This link joins a robot's elbow to its hand and houses two wrist motors. Datum: J4's axis, above the elbow axis; x right, y back, z up; mm.

- J4 reducer: seat y −130, facing back; body 108, twelve M5 on 120. Cables come through its centre in a liner of 45 bore; the link holds the liner's 72 end and, under the reducer, its 84 flange, 3 thick.
- J5 reducer, which carries the hand: axis y −640, z 0; seat x −70, facing right; body 64, twelve M3 on 74.
- Two motors, 40 square and 104 long, shafts to the left, 405 and 462.5 behind J5 on a line that falls 8° rearward. Each has a sliding plate on the plane x −82, held by four M4 at 24 × 69.
- Belts run left of that plane, under a separate cover that shares the load.
- A lid closes the motors' room on the right, at x 67, with four M4 at 124 × 74. Two clips for air tubes sit on top, at y −345 and −440, with one M4 each.

The hand carries 6 kg, 150 beyond J5; allow three times its weight. The link turns ±180°. Dusty room. 400 a year.

The hand is held from one side, so the link is a single beam on the left. At the J4 seat, three times the load gives 3 × 59 N × 0.66 m = 117 N m. Far from the shoulder every kilogram counts, so it is A356, aged to T6 for strength under the screws.

Sand casting joins three shapes in one piece: a 144 mm ring for J4, a box round the motors, and a ribbed channel with 9 mm walls toward J5. The mould parts at the cover's seam, which is then milled as one plane, x −82, for motor plates and cover. The ring's left half overhangs on the way to that seam and would lock in the sand, so a core forms it.

Eight M4 screws and two 5 mm dowels tie the cover on, so beam and cover resist twist as a closed section. The motor box opens to the right, which gives access to the plugs. The leads enter it through a 25 mm hole in its roof, where a gland keeps dust out.

The part in CadQuery (millimetres):

```python
"""Forearm."""

import math
import cadquery as cq

FOREARM_LENGTH = 640
DRAFT = 1.5
ALLOY_STOCK = 2
LEAD = 0.5  # lead-in chamfer of seats and spigots
PITCH = {3: 0.5, 4: 0.7, 5: 0.8, 6: 1, 8: 1.25, 10: 1.5, 12: 1.75, 16: 2}
DRILL_POINT = 140
RUN_OUT = 3  # pitches of drilled hole under a blind thread
WAYS = {"+X": (1, 0, 0), "-X": (-1, 0, 0), "+Y": (0, 1, 0), "-Y": (0, -1, 0), "+Z": (0, 0, 1), "-Z": (0, 0, -1)}
MARK_W = 6  # zero marks: the two notches of a joint line up with the arm upright, the forearm level and the flange down


def facing(way, at=(0, 0, 0)):
    """The plane at a point that looks along way; its x is the piece's X, or Y where it looks along X."""
    return cq.Plane(at, (0, 1, 0) if way in ("+X", "-X") else (1, 0, 0), WAYS[way])


def polar(radius, angle):
    return radius * math.cos(math.radians(angle)), radius * math.sin(math.radians(angle))


def ring(way, at, circle, count, start=0):
    """The points of a bolt circle."""
    return [facing(way, at).toWorldCoords(polar(circle / 2, start + 360 * k / count)) for k in range(count)]


def grid(plane, width, height):
    """The four corners of a rectangle of holes."""
    return [plane.toWorldCoords((i * width / 2, k * height / 2)) for i, k in ((1, 1), (-1, 1), (-1, -1), (1, -1))]


def oblong(width, height, radius, centre=(0, 0)):
    """The corner circles of a rounded rectangle."""
    return [(centre[0] + i * (width / 2 - radius), centre[1] + k * (height / 2 - radius), radius) for i, k in ((1, 1), (-1, 1), (-1, -1), (1, -1))]


def inset(corners, by):
    return [(x, y, r - by) for x, y, r in corners]


def hull(sheet, corners):
    """The outline of a band stretched round circles (x, y, r), given anticlockwise, on the workplane sheet."""
    normals = [math.degrees(math.atan2(b[1] - a[1], b[0] - a[0]) - math.acos((a[2] - b[2]) / math.dist(a[:2], b[:2]))) for a, b in zip(corners, corners[1:] + corners[:1])]

    def rim(corner, angle):
        x, y = polar(corner[2], angle)
        return corner[0] + x, corner[1] + y

    sheet = sheet.moveTo(*rim(corners[0], normals[-1]))
    for k, corner in enumerate(corners):
        enter, leave = normals[k - 1], normals[k]
        sheet = sheet.threePointArc(rim(corner, enter + (leave - enter) % 360 / 2), rim(corner, leave))
        sheet = sheet.lineTo(*rim(corners[(k + 1) % len(corners)], leave))
    return sheet.close()


def tapered(x, corners, length, draft=DRAFT):
    """A boss along X from x with that outline, which narrows by its draft."""
    less = abs(length) * math.tan(math.radians(draft))
    foot = hull(cq.Workplane("YZ", origin=(x, 0, 0)), corners).val()
    top = hull(cq.Workplane("YZ", origin=(x + length, 0, 0)), inset(corners, less)).val()
    return cq.Workplane(obj=cq.Solid.makeLoft([foot, top], True))


def turned(profile):
    """A solid of revolution about Z through (radius, z)."""
    return cq.Workplane("XZ").polyline(profile).close().revolve(360, (0, 0, 0), (0, 1, 0))


def placed(way, points, tool):
    """The tool at each point, its Z along way."""
    return cq.Workplane().newObject([tool.val().moved(cq.Location(facing(way, p))) for p in points])


def round_boss(way, at, d, length, draft=DRAFT, edge=0):
    """A round boss that stands on at and narrows by its draft."""
    top = d / 2 - length * math.tan(math.radians(draft))
    boss = turned([(0, 0), (d / 2, 0), (top, length), (0, length)])
    if edge:
        boss = boss.faces(">Z").edges().fillet(edge)
    return placed(way, [at], boss)


def point_of(d):
    return d / 2 / math.tan(math.radians(DRILL_POINT / 2))


def face_off(way, at, width, height, above):
    return cq.Workplane(facing(way, at)).rect(width, height).extrude(above + 1)


def bore(way, at, d, depth, fit=False):
    r, lead = d / 2, LEAD * fit
    mouth = [(r, -lead), (r + lead, 0)] if lead else []
    return placed(way, [at], turned([(0, -depth), (r, -depth), *mouth, (r + lead, 0.01), (0, 0.01)]))


def pocket(way, at, corners, depth, above=0):
    return hull(cq.Workplane(facing(way, at)).workplane(offset=-depth), corners).extrude(depth + above + 0.01)


def ream(way, points, d, depth):
    r = d / 2
    floor = [(0, -depth - 1 - point_of(d - 0.2)), (r - 0.1, -depth - 1), (r - 0.1, -depth), (r, -depth)]
    return placed(way, points, turned([*floor, (r, 0.01), (0, 0.01)]))


def tap_drill(m, depth, drilled):
    """Diameter and depth of the hole for a thread."""
    return round((m - PITCH[m]) * 10 + 0.1) / 10, drilled or depth + RUN_OUT * PITCH[m]


def tap(way, points, m, depth, drilled=0):
    """Threaded holes. drilled: the hole's depth, where it breaks through or has a short run-out."""
    (core, deep), r = tap_drill(m, depth, drilled), m / 2
    floor = [(0, -deep - point_of(core)), (core / 2, -deep), (core / 2, -depth), (r, -depth)] if deep > depth else [(0, -deep - 1), (r, -deep - 1)]
    return placed(way, points, turned([*floor, (r, 0.01), (0, 0.01)]))


def zero_mark(way, at, towards, inner, outer, depth):
    """A notch in a joint's rim, from radius inner outward."""
    along = facing(way).toLocalCoords(cq.Vector(*WAYS[towards])).normalized()
    return pocket(way, at, [(along.x * r, along.y * r, MARK_W / 2) for r in (inner + MARK_W / 2, outer)], depth)


def section(x, y0, y1, z1, n, mid, slope):
    """The outline across X at x: y0 to y1 wide at height mid, up to z1. n: 2 an ellipse, 6 nearly square. It leans in from mid by slope."""
    y, half, high = (y0 + y1) / 2, (y1 - y0) / 2, z1 - mid
    lean = min(slope * abs(high), 0.6 * half)
    turns = [k * math.pi / 400 for k in range(401)]
    rise = [abs(math.sin(t)) ** (2 / n) if 0 < k < 400 else 0 for k, t in enumerate(turns)]
    fine = [cq.Vector(x, y + (half - lean * r) * math.copysign(abs(math.cos(t)) ** (2 / n), math.cos(t)), mid + high * r) for t, r in zip(turns, rise)]
    run = [0]
    for a, b in zip(fine, fine[1:]):
        run.append(run[-1] + (b - a).Length)
    points = [fine[0]]
    for k in range(1, 12):
        s = run[-1] * k / 12
        i = next(i for i in range(400) if run[i + 1] > s)
        points.append(fine[i] + (fine[i + 1] - fine[i]) * ((s - run[i]) / (run[i + 1] - run[i])))
    points.append(fine[-1])
    ways = [cq.Vector(0, -lean, way * high).normalized() * (run[-1] / 12) for way in (1, -1)]
    arch = cq.Edge.makeSpline(points, tangents=ways, parameters=list(range(13)), scale=False)
    return cq.Wire.assembleEdges([arch, cq.Edge.makeLine(cq.Vector(x, y0, mid), cq.Vector(x, y1, mid))])


def rounded(row, depth, how):
    """Rows that close an end over depth: a barrel about "z", or "flat" with an edge of that radius."""
    x, y0, y1, z0, z1, n, mid = row
    y, out = (y0 + y1) / 2, []
    for f in (0.12, 0.2, 0.3, 0.4, 0.5, 0.6, 0.7, 0.8, 0.87, 0.93, 0.97, 0.99, 1):
        fy, fz = {"z": (f, 1 - (1 - f) ** 4 * 1.3), "flat": (1, 1)}[how]
        edge = abs(depth) * (1 - f) * (how == "flat")
        out.append((x + depth * (1 - math.sqrt(1 - f * f)), y + (y0 - y) * fy + edge, y + (y1 - y) * fy - edge, mid + (z0 - mid) * fz + edge, mid + (z1 - mid) * fz - edge, n, mid))
    return out


def even(rows):
    """Rows at even steps, on curves that pass through the given ones and never overshoot them."""
    steps = [math.hypot(b[0] - a[0], max(abs(v - u) for u, v in zip(a[1:5], b[1:5]))) for a, b in zip(rows, rows[1:])]
    rates = [[(v - u) / h for u, v in zip(a, b)] for a, b, h in zip(rows, rows[1:], steps)]
    slopes = [rates[0], *([2 * p * q / (p + q) if p * q > 0 else 0 for p, q in zip(a, b)] for a, b in zip(rates, rates[1:])), rates[-1]]
    out, count = [], min(max(round(sum(steps) / 12), 20), 56)
    for i in range(count):
        s, k = i * sum(steps) / (count - 1), 0
        while k < len(steps) - 1 and s > steps[k]:
            s, k = s - steps[k], k + 1
        t, h = s / steps[k], steps[k]
        out.append([(1 + 2 * t) * (1 - t) ** 2 * a + t * (1 - t) ** 2 * h * p + t * t * (3 - 2 * t) * b + t * t * (t - 1) * h * q for a, b, p, q in zip(rows[k], rows[k + 1], slopes[k], slopes[k + 1])])
    return out


def laid(rows, wall, start, end):
    if wall:
        near = [(rows[max(k - 1, 0)], rows[min(k + 1, len(rows) - 1)]) for k in range(len(rows))]
        rows = [(r[0], *(r[i] + wall * math.hypot(1, (b[i] - a[i]) / (b[0] - a[0])) * (1 if i % 2 else -1) for i in range(1, 5)), *r[5:]) for r, (a, b) in zip(rows, near)]
    for way, how in ((1, start), (-1, end)):
        first, rest = (rows[0], rows[1:]) if way > 0 else (rows[-1], rows[-2::-1])
        first = (first[0] + way * (wall if how else -bool(wall)), *first[1:])
        rows = ((rounded(first, way * max(how[0] - wall, 1), how[1]) if how else [first]) + rest)[::way]
    return even(rows)


LENGTHWISE = cq.Plane((0, 0, 0), (0, 1, 0), (1, 0, 0))  # rows: y, z from and to, x from and to


def body(rows, mid, wall=0, start=None, end=None):
    """The half above mid of a smooth solid along LENGTHWISE, through rows (x, y0, y1, z0, z1, n), widest at z = mid. With wall: the room inside it."""
    rows = laid([(*r, mid) for r in rows], wall, start, end)
    near = [(rows[max(k - 1, 0)], rows[min(k + 1, len(rows) - 1)]) for k in range(len(rows))]
    steep = [min(math.hypot(1, max(abs(b[1] - a[1]), abs(b[2] - a[2])) / (b[0] - a[0])), 4) for a, b in near]
    sections = [section(x, y0, y1, z1, n, m - bool(wall), math.tan(math.radians(DRAFT)) * s) for (x, y0, y1, _, z1, n, m), s in zip(rows, steep)]
    return cq.Workplane(obj=cq.Solid.makeLoft([wire.moved(cq.Location(LENGTHWISE)) for wire in sections]))


J4_CIRCLE, J4_COUNT, J4_BODY, J4_DEPTH = 120, 12, 108, 4
J5_D, J5_CIRCLE, J5_COUNT, J5_BODY = 84, 74, 12, 64
BELT_PITCH = 5
BELT_J5 = (20, 32, 188)  # teeth of the motor's pulley, the driven pulley and the belt
BELT_J6 = (20, 20, 205)


def pitch_radius(teeth):
    return teeth * BELT_PITCH / math.tau


def centres(motor_teeth, teeth, belt_teeth):
    """The distance between the pulleys at which the belt is taut."""
    r1, r2, c = pitch_radius(motor_teeth), pitch_radius(teeth), belt_teeth * BELT_PITCH / 2
    for _ in range(12):
        lean = math.asin((r2 - r1) / c)
        c = (belt_teeth * BELT_PITCH - math.pi * (r1 + r2) - 2 * lean * (r2 - r1)) / (2 * math.cos(lean))
    return c


RING_Y = -130  # where the forearm begins
GLAND_D = 25
SEAM_X = -82
PARTING = SEAM_X - ALLOY_STOCK
BEAM_ROWS = [(-686, -46, 46, -121, -62, 5), (-626, -47, 46, -121, -62, 5), (-570, -62, 43, -121, -60, 4), (-450, -79, 37, -121, -40, 3.5), (-350, -104, 34, -121, -29, 3.5),
             (-280, -120, 34, -121, -26, 3.5), (-170, -120, 34, -121, -24, 3.5), (-133, -120, 34, -121, -24, 3.5)]
BEAM_BACK = BEAM_ROWS[-1][0] - 0.2
BEAM_WALL = 9
BEAM_RIBS = (-300, -390, -490, -580)
RING_D, RING_T, EYE_D = 144, 16, 72
MOTOR_BOX, BOX_RIGHT, BOX_WALL = oblong(150, 100, 16, (-212, -63)), 67, 6
BOX_LID_SCREWS = [(BOX_RIGHT, -212 + i * 62, -63 + k * 37) for i, k in ((1, 1), (-1, 1), (-1, -1), (1, -1))]
J5_HUB_D, J5_HUB_X, J5_SEAT_X = 97, -60, -70
LINER_FLANGE_D = 84
LINER_FLANGE_T = 3
BELT_DIP = 8  # the belts rise this much toward the wrist
COVER_SCREWS = [(SEAM_X, y, z) for y, z in ((-215, 22), (-320, 23), (-470, 27), (-590, 33), (-578, -50), (-450, -68), (-296, -107), (-146, -2))]
COVER_PINS = [(SEAM_X, -530, 32), (SEAM_X, -235, -111)]  # dowelled and screwed, cover and beam carry as one closed section
GLAND_AT = (34, -237, -17)  # the wrist's leads go through the roof of the motor box
TUBE_CLIPS = [(-73, -345, 32), (-73, -440, 34.5)]
SLOT_SPAN = (24, 69)


def on_j5(x):
    return x, -FOREARM_LENGTH, 0


def on_belts(distance, x=SEAM_X):
    """The frame of a wrist motor at that distance from J5: z along its shaft, x toward the elbow."""
    along = cq.Vector(0, *polar(1, -BELT_DIP))
    return cq.Plane(cq.Vector(*on_j5(x)) + along * distance, along, (-1, 0, 0))


WRIST_MOTORS = [on_belts(centres(*BELT_J5)), on_belts(centres(*BELT_J6))]
WINDOW_CORNERS = [WRIST_MOTORS[k].toWorldCoords((i * 18, j * 20)) for k, i, j in ((1, 1, 1), (0, -1, 1), (0, -1, -1), (1, 1, -1))]

BEAM_SEAM = face_off("-X", (SEAM_X, -410, -24), 580, 206, ALLOY_STOCK)
MOTOR_WINDOW = pocket("-X", (SEAM_X, 0, 0), [(p.y, -p.z, 7) for p in WINDOW_CORNERS], 10)
PLATE_THREADS = tap("-X", [p for motor in WRIST_MOTORS for p in grid(motor, *SLOT_SPAN)], 4, 9.5)
COVER_THREADS = tap("-X", COVER_SCREWS, 4, 10)
BEAM_DOWELS = ream("-X", COVER_PINS, 5, 6)
GLAND_FACE = bore("+Z", (GLAND_AT[0], GLAND_AT[1], GLAND_AT[2] + 3), GLAND_D + 7, 3)
GLAND_WAY = bore("+Z", GLAND_AT, GLAND_D, 8)
CLIP_FACES = [pocket("+Z", (x, y - 4, z + 4), oblong(26, 26, 5), 4) for x, y, z in TUBE_CLIPS]
CLIP_THREADS = [tap("+Z", [at], 4, 9, 9) for at in TUBE_CLIPS]
FOREARM_MARKS = [zero_mark("+Y", (0, RING_Y, 0), "+Z", 68.5, 76, 5), zero_mark("+X", on_j5(J5_HUB_X), "+Z", 45, 52, 5)]
J5_HUB_FACE = bore("+X", on_j5(J5_HUB_X + ALLOY_STOCK), J5_HUB_D + 2, ALLOY_STOCK)
J5_SKIRT = bore("+X", on_j5(J5_HUB_X), J5_D + 2, J5_HUB_X - J5_SEAT_X)
J5_CASE_SEAT = bore("+X", on_j5(J5_SEAT_X), J5_BODY, J5_SEAT_X - SEAM_X + 1, True)
J5_CASE_THREADS = tap("+X", ring("+X", on_j5(J5_SEAT_X), J5_CIRCLE, J5_COUNT, 180 / J5_COUNT), 3, 8)
BOX_RIM = pocket("+X", (BOX_RIGHT + ALLOY_STOCK, 0, 0), inset(MOTOR_BOX, -1), ALLOY_STOCK, 4)
BOX_LID_THREADS = tap("+X", BOX_LID_SCREWS, 4, 9)
RING_BACK = face_off("+Y", (0, RING_Y, 0), RING_D + 6, RING_D + 6, ALLOY_STOCK)
J4_CASE_SEAT = bore("+Y", (0, RING_Y, 0), J4_BODY, J4_DEPTH + 0.5, True)
LINER_SEAT = bore("+Y", (0, RING_Y - J4_DEPTH - 0.5, 0), LINER_FLANGE_D + 1, LINER_FLANGE_T - 0.5)
EYE = bore("+Y", (0, RING_Y - J4_DEPTH - LINER_FLANGE_T, 0), EYE_D, RING_T + 0.5 - J4_DEPTH - LINER_FLANGE_T, True)
J4_CASE_THREADS = tap("+Y", ring("+Y", (0, RING_Y, 0), J4_CIRCLE, J4_COUNT, 180 / J4_COUNT), 5, 10)


def forearm_skin():
    """The forearm as cast, parted at its cover's seam, before its rooms."""
    back = cq.Plane((PARTING, BEAM_BACK, 0), (0, 0, 1), (math.tan(math.radians(DRAFT)), 1, 0))
    skin = (
        body(BEAM_ROWS, PARTING, start=(46, "z"), end=(14, "flat"))
        .cut(cq.Workplane(back).rect(500, 500).extrude(50))  # the end leans in by its draft
        .union(round_boss("+X", on_j5(PARTING), J5_HUB_D, J5_HUB_X + ALLOY_STOCK - PARTING))
        .union(tapered(PARTING + 6, MOTOR_BOX, BOX_RIGHT + ALLOY_STOCK - PARTING - 6, 1.1))
        .union(round_boss("-Y", (0, RING_Y + ALLOY_STOCK, 0), RING_D, RING_T + ALLOY_STOCK, 0, 5))
    )
    place = cq.Vector(-25, -212, -14)
    edge = min(skin.edges().vals(), key=lambda e: (e.positionAt(0.5) - place).Length)
    return skin.newObject([edge]).fillet(6)


def motor_box_room():
    """The room of the wrist motors, open to the right."""
    floor = SEAM_X + 8
    room = tapered(BOX_RIGHT + ALLOY_STOCK + 1, inset(MOTOR_BOX, BOX_WALL + 2), floor - BOX_RIGHT - ALLOY_STOCK - 1, 1.1)
    for _, y, z in BOX_LID_SCREWS:
        room = room.cut(round_boss("+X", (floor - 1, y + math.copysign(5, y + 212), z + math.copysign(5, z + 63)), 31, BOX_RIGHT - floor + 6, 1.1))
    room = room.cut(round_boss("-Y", (0, RING_Y, 0), RING_D, RING_T + 1, 0))
    return room.cut(round_boss("-Y", (0, RING_Y, 0), EYE_D + 2 * BOX_WALL, RING_T + BOX_WALL, 0, 3))  # the wall behind the liner's mouth


def beam_room():
    """The ribbed channel of the beam, open to the cover."""
    room = tapered(PARTING - 0.5, oblong(122, 60, 8, (-234, 22)), 70)
    for back, front in zip(BEAM_RIBS, BEAM_RIBS[1:]):
        room = room.union(tapered(PARTING - 0.5, oblong(back - front - 5, 200, 8, ((back + front) / 2, -40)), 70))
    room = room.intersect(body(BEAM_ROWS[1:-1], PARTING, BEAM_WALL))
    for _, y, z in COVER_SCREWS + COVER_PINS[:1]:
        room = room.cut(round_boss("-X", (-20, y, z + math.copysign(2, z)), 19, 70))
    return room


forearm = forearm_skin().cut(motor_box_room()).cut(beam_room())
for cutter in (
    BEAM_SEAM, RING_BACK,
    BOX_RIM, MOTOR_WINDOW, *CLIP_FACES, *FOREARM_MARKS,
    J5_HUB_FACE, J5_SKIRT, J5_CASE_SEAT, J4_CASE_SEAT, LINER_SEAT, EYE,
    BEAM_DOWELS, GLAND_FACE, GLAND_WAY,
    PLATE_THREADS, COVER_THREADS, J5_CASE_THREADS, BOX_LID_THREADS, J4_CASE_THREADS, *CLIP_THREADS,
):
    forearm = forearm.cut(cutter)

result = forearm
```
